Weld current must not leak from a spot welding gun's copper arm clamp into the aluminium jaw that carries it. The clamp's top face is 138 × 84 mm with 4 mm corners, and the jaw's face is as long but may be only 76 mm wide. From the centre of the clamp's arm bore, which is 50 mm wide and open at its top face, with x along the 138 mm side, which runs from −66 to 72 mm, four M10 screws pass at x = −50 and 57, y = ±22, and two 10 mm dowels at x = −26, y = ±28. Insulating bushes keep the screws off the copper, and the dowels are glass-epoxy. Each screw pulls 22 kN. The caps bend the joint along x with 2.0 kN m at every weld, and the joint must not open. Cooling water and metal dust get everywhere. Each gun has two of these joints: 800 pieces a year.

The piece must insulate under steady pressure without creeping, or the screws lose their pull. Phenolic laminate does that, where a soft plastic sheet would flow. It is routed from 3 mm sheet, thick enough to keep dust from bridging the gap easily. A laser would char the edges, and the carbon would lead current across them.

The outline follows the clamp's 138 × 84 mm face, so it covers the narrower jaw with 4 mm to spare on each side. Leaving out the bores, the four screws press 88 kN on about 7,700 mm², or 11.4 MPa. Bending adds and takes away 2.0 kN m / 207,000 mm³ = 9.7 MPa at the ends, so the joint just stays closed and the peak is 21 MPa.

All six holes are 11 mm. They clear both screws and dowels, so the sheet carries pressure only and no shear.

CAD program (CadQuery, mm):

```python
"""Insulator. The centre of the clamp's arm bore is at x = 172, y = 0, and the sheet lies on z = 0."""

import cadquery as cq

CLEAR = {3: 3.4, 4: 4.5, 5: 5.5, 6: 6.6, 8: 9, 10: 11, 12: 13.5, 16: 17.5, 20: 22, 24: 26}
THROAT = 172
CLAMP_W = 84
INSULATOR_T = 3

CLAMP_SPOTS = [(THROAT + x, y) for x in (-50, 57) for y in (-22, 22)]
CLAMP_DOWELS = [(THROAT - 26, y) for y in (-28, 28)]
CLAMP_BACK, CLAMP_END = THROAT - 66, THROAT + 72

result = (
    cq.Workplane("XY")
    .center((CLAMP_BACK + CLAMP_END) / 2, 0)
    .rect(CLAMP_END - CLAMP_BACK, CLAMP_W)
    .extrude(INSULATOR_T)
    .edges("|Z")
    .fillet(4)
    .faces(">Z")
    .workplane(origin=(0, 0, INSULATOR_T))
    .pushPoints(CLAMP_SPOTS + CLAMP_DOWELS)
    .hole(CLEAR[10])
)
```
